Under the head of each saddle-clamp bolt goes a washer that lets the bolt lean without being bent. There are two per seatpost, 60,000 a year.

The bolt is M5 with an 8.5 mm head. The washer sits in a ball-shaped aluminium seat of 5 mm radius, at the bottom of a 12 mm counterbore. At the rear bolt the underside of the aluminium slopes up to the rear at 38°, passing 0.9 mm above the ball's centre, and cuts off the seat's rear edge. The seat is broken by a slot for the bolt, 6 mm wide and up to 7.7 mm long. The flat under the bolt's head must pass through the centre of the ball. The bolt swings up to 13° either way from the middle of its slot, and is pulled with 5 kN, at worst 7.1 kN. It must come out together with its washer through an opening 10 mm wide. Road spray reaches it.

With its flat face through the ball's centre, the washer is a slice of a 5 mm radius ball, and the bolt swings about that centre without shifting its head.

It is 9 mm across, which leaves 0.5 mm on each side in the 10 mm opening and 1.5 mm in the counterbore. The hole is 5.3 mm. Outside the slot about 25 mm² of dome bears on the aluminium at the front bolt, so 7.1 kN gives some 280 MPa. The rear seat, short of its rear edge, keeps about 17 mm² when its bolt leans furthest back, which makes some 420 MPa, high but below the yield of a strong alloy, about 500 MPa for 7075-T6. Under the bolt's head it is 7,100/34.7 = 205 MPa, which soft steel would bear, but the 420 MPa on the dome is beyond soft steel's yield and calls for a hardened washer.

So I use 23MnB4, a steel meant for cold forming. The dome is pressed with a thin web in the hole, the web is pierced out, and the part is hardened, tempered and zinc flake coated. The shape has no undercut, and there is no machining.

The model, in FreeCAD:

```python
"""Domed washer."""

import FreeCAD as App
import Part
from FreeCAD import Vector

SCREW_HOLE = 5.3
BALL_R = 5
WASHER_D = 9

washer = Part.makeCylinder(WASHER_D / 2, BALL_R)
hole = Part.makeCylinder(SCREW_HOLE / 2, BALL_R + 2, Vector(0, 0, -1))
ball = Part.makeSphere(BALL_R)

result = washer.cut(hole).common(ball)
Part.show(result)
```
